Background: a survey vehicle's front sensors sit in the open sea ahead of its pressure hull. They need a smooth cover that lets water in and sound out. Distances run forward from the seam face.

Requirements:
- Slip over a ring 142 mm across and 13 mm long, and meet a skin 161 mm across that closes in at 15° to the axis.
- Take four M4 screws pointing at the axis, 7 mm ahead of the seam, at top, bottom and both sides. Nothing may stand out of the skin.
- Clear an acoustic transducer 46 mm across and 52 mm long, 23 mm off the axis, and a beacon 30 mm across and 49 mm long, 34 mm below it.
- Fill and drain by itself on launch and recovery.
- Take knocks against a boat's side.
- 40 a year, with no money for a mould.

Water stands on both sides of this cover, so it carries no depth pressure and can be thin plastic. Printing it in PA12 powder avoids a mould at 40 a year, and the nylon is tough enough for knocks.

The skin continues the hull's arc and runs tangent into a ball of 68 mm radius, whose tip lies 95 mm ahead of the seam. The wall is 4 mm round the ball and thickens towards the seam, where it fills the space between skin and ring. The bore has 0.25 mm of radial play on the ring.

Each screw head sits in an 8.5 mm recess, with about 3.7 mm of nylon under it, and stays below the skin. Two 5 mm holes, one at the top and one at the bottom, let air out and water in, and drain the cap when it is lifted.

The model, in build123d:

```python
"""Nose cap.

X runs forward on the hull's axis from the middle of the band that joins the nose to the hull; the seam face is at x = 139. Z is up.
"""

import math
from typing import NamedTuple
from build123d import *

PITCH = {3: 0.5, 4: 0.7, 5: 0.8, 6: 1, 8: 1.25, 10: 1, 12: 1.5}  # M10 and M12 are fine port threads
CLEAR = {3: 3.4, 4: 4.5, 5: 5.5}
DRILL_POINT = 140
FORE = (1, 0, 0)
PORT = (0, 1, 0)
DOWN = (0, 0, -1)
CROSS = (0, 90, 180, 270)


class Bore(NamedTuple):
    """A hole from its mouth into the piece."""

    at: tuple
    along: tuple
    d: float
    depth: float
    kind: str = "drill"  # or tap, ream, bore, mill
    blind: bool = False
    seat: tuple = ()  # counterbore or spot face over the mouth: diameter, height
    sink: float = 0  # diameter of a 90 degree countersink


def tan(degrees):
    return math.tan(math.radians(degrees))


def rolled(point, roll):
    """A point turned about the hull's axis; 90 takes the top to starboard."""
    x, y, z = point
    c, s = math.cos(math.radians(roll)), math.sin(math.radians(roll))
    return x, round(y * c - z * s, 9), round(y * s + z * c, 9)


def radial(x, r, roll, *sizes, **more):
    """A hole that starts at radius r and points at the axis."""
    return Bore(rolled((x, 0, r), roll), rolled(DOWN, roll), *sizes, **more)


LENGTH = 2390
HULL_R = 190.5 / 2
JOINT_X = (638, 1636, 2156)  # middles of the three bands, and origins of the modules ahead of them
BATTERY_X, ELECTRONICS_X, NOSE_X = JOINT_X
BAND_W = 52
BAND_END_PLAY = 0.5
NECK_U = BAND_W / 2 + BAND_END_PLAY
NOSE_L, TIP_R, NOSE_SEAM = LENGTH - NOSE_X, 68, 139
OGIVE_X = NECK_U + 0.5
OGIVE_R = ((NOSE_L - TIP_R - OGIVE_X) ** 2 + HULL_R**2 - TIP_R**2) / (2 * (HULL_R - TIP_R))
OGIVE_END = OGIVE_X + (NOSE_L - TIP_R - OGIVE_X) * OGIVE_R / (OGIVE_R - TIP_R)


def ogive(x):
    return x, HULL_R - OGIVE_R + math.sqrt(OGIVE_R**2 - (x - OGIVE_X) ** 2)


NOSE_RING_R = 71
NOSE_RING_L = 13
DOME_WALL = 4
DOME_SCREW_X = NOSE_SEAM + 7
DOME_CLEAR = [radial(DOME_SCREW_X, 75, roll, CLEAR[4], 5, seat=(8.5, 6)) for roll in CROSS]
DOME_VENTS = [radial(NOSE_SEAM + 20, 78, roll, 5, 14) for roll in (0, 180)]  # the cap floods and drains


def outline(points, plane=Plane.XY):
    """A closed sketch through corners and arcs."""
    with BuildSketch(plane) as sketch:
        with BuildLine():
            for a, b in zip(points, [*points[1:], points[0]]):
                if len(b) > 2:
                    RadiusArc(a[:2], b[:2], b[2])
                else:
                    Line(a[:2], b)
        make_face()
    return sketch.sketch


def pilot(hole):
    """Diameter and depth of the drill that goes before tap or reamer."""
    if hole.kind == "tap":
        return hole.d - PITCH[hole.d], hole.depth + 1.6 * PITCH[hole.d]
    if hole.kind == "ream":
        return round(hole.d - 0.2, 1), hole.depth + 0.6
    return hole.d, hole.depth


def mouth(hole):
    """The place of a screw or fitting that bears on the hole's mouth."""
    return Plane(hole.at, x_dir=PORT if hole.along[0] else FORE, z_dir=-Vector(hole.along)).location


def drill(holes):
    """Cuts the holes into the piece that is being built."""
    cutters = []
    for hole in holes:
        r = hole.d / 2
        side = [(0, 0)]
        if hole.seat:
            side = [(0, hole.seat[1]), (hole.seat[0] / 2, hole.seat[1]), (hole.seat[0] / 2, 0)]
        side += [(hole.sink / 2, 0), (r, r - hole.sink / 2)] if hole.sink else [(r, 0)]
        side.append((r, -hole.depth))
        if hole.blind and hole.kind in ("drill", "tap", "ream"):
            d, depth = pilot(hole)
            if d < hole.d:
                side += [(d / 2, -hole.depth), (d / 2, -depth)]
            side.append((0, -depth - d / 2 / tan(DRILL_POINT / 2)))
        else:
            side.append((0, -hole.depth))
        cutters.append(mouth(hole) * revolve(outline(side, Plane.XZ), Axis.Z, mode=Mode.PRIVATE))
    add(cutters, mode=Mode.SUBTRACT)


seat_r, seat_end = NOSE_RING_R + 0.25, NOSE_SEAM + NOSE_RING_L + 0.5
shrink = (TIP_R - DOME_WALL) / TIP_R
blend = (NOSE_L - TIP_R + (OGIVE_END - NOSE_L + TIP_R) * shrink, ogive(OGIVE_END)[1] * shrink)
with BuildPart() as cap:
    revolve(outline([(NOSE_SEAM, seat_r), ogive(NOSE_SEAM), (*ogive(OGIVE_END), OGIVE_R), (NOSE_L, 0, TIP_R),
                     (NOSE_L - DOME_WALL, 0), (*blend, DOME_WALL - TIP_R), (seat_end, seat_r)]), Axis.X)
    drill(DOME_CLEAR + DOME_VENTS)

result = cap.part
```
